The plugs at the back of a robot's base sit in a sheet-metal hood that is open underneath. Close it from below against sand and spray. The part carries nothing but itself, and it should also steady the lower edge of the connector plate.

Heights are from the floor plate, lengths rearward from two cast lugs.
- Lugs: vertical faces at 0, each with an M6 thread 26 mm up, 135 mm left and right of centre.
- Connector plate: let down from above after this part is screwed to the lugs; outer face at 205 mm, lower edge 8 mm up, with 6.6 mm holes at the same height and spacing as the threads.
- Hood: side walls 324 mm apart inside.

Stay off the floor plate, which may be wet. The screws must go in from behind the robot. 1,500 a year.

Both neighbours offer vertical faces with holes at the same height, so a shallow tray with one flange at each end joins them.

It is 3 mm DC01, laser-cut, bent twice and zinc-plated, because it lies just above a wet floor. The front flange bears on the lugs. The rear flange lies outside the connector plate, so the tray is 208 mm long: the 205 mm between the faces plus one thickness.

The width is 323.4 mm, 0.3 mm clear of the hood on each side. The underside stands 2 mm off the floor plate. The inside bend then ends 8 mm up, exactly where the connector plate's edge begins, so that plate lies flat against the flange.

The flanges are 34 mm high, with two 6.6 mm holes each, 24 mm above the underside. That leaves nearly 7 mm of metal above each hole. The front screws' 10 mm heads don't pass the rear holes, so these screws go in over the rear flange before the connector plate is fitted. A 5 mm hex key, at least 250 mm long, turns them from behind through the rear holes. The floor itself has no openings.

The model, in CadQuery:

```python
"""Hood floor.

x runs forward from the rear flange's outer face, which is 208 behind the lugs; z runs up from the underside, 2 above the floor plate.
HOOD_END, HOOD_LUG_X and PANEL_X are measured forward from the robot's first axis.
"""

import cadquery as cq

CLEAR = {3: 3.4, 4: 4.5, 5: 5.5, 6: 6.6, 8: 9, 10: 11, 12: 13.5, 16: 17.5, 20: 22, 24: 30}

HOOD_END = -627
HOOD_LUG_X, HOOD_LUG_Y, HOOD_LUG_Z = -420, 135, 26
HOOD_T = 3
HOOD_WIDE = 330
PANEL_X = HOOD_END + 2
PANEL_WIDE = HOOD_WIDE - 2 * HOOD_T
HOOD_FLOOR_Z = 2

length = HOOD_LUG_X - PANEL_X + HOOD_T
width = PANEL_WIDE - 0.6
height = 34


def make_hood_floor():
    inside = (
        cq.Workplane("XY", origin=(HOOD_T, 0, HOOD_T))
        .box(length - 2 * HOOD_T, width, height, centered=(False, True, False))
        .edges("|Y and <Z")
        .fillet(HOOD_T)
    )
    flange_holes = (
        cq.Workplane("YZ")
        .pushPoints([(y, HOOD_LUG_Z - HOOD_FLOOR_Z) for y in (-HOOD_LUG_Y, HOOD_LUG_Y)])
        .circle(CLEAR[6] / 2)
        .extrude(length)
    )
    return (
        cq.Workplane("XY")
        .box(length, width, height, centered=(False, True, False))
        .edges("|Y and <Z")
        .fillet(2 * HOOD_T)
        .cut(inside)
        .cut(flange_holes)
    )


result = make_hood_floor()
```
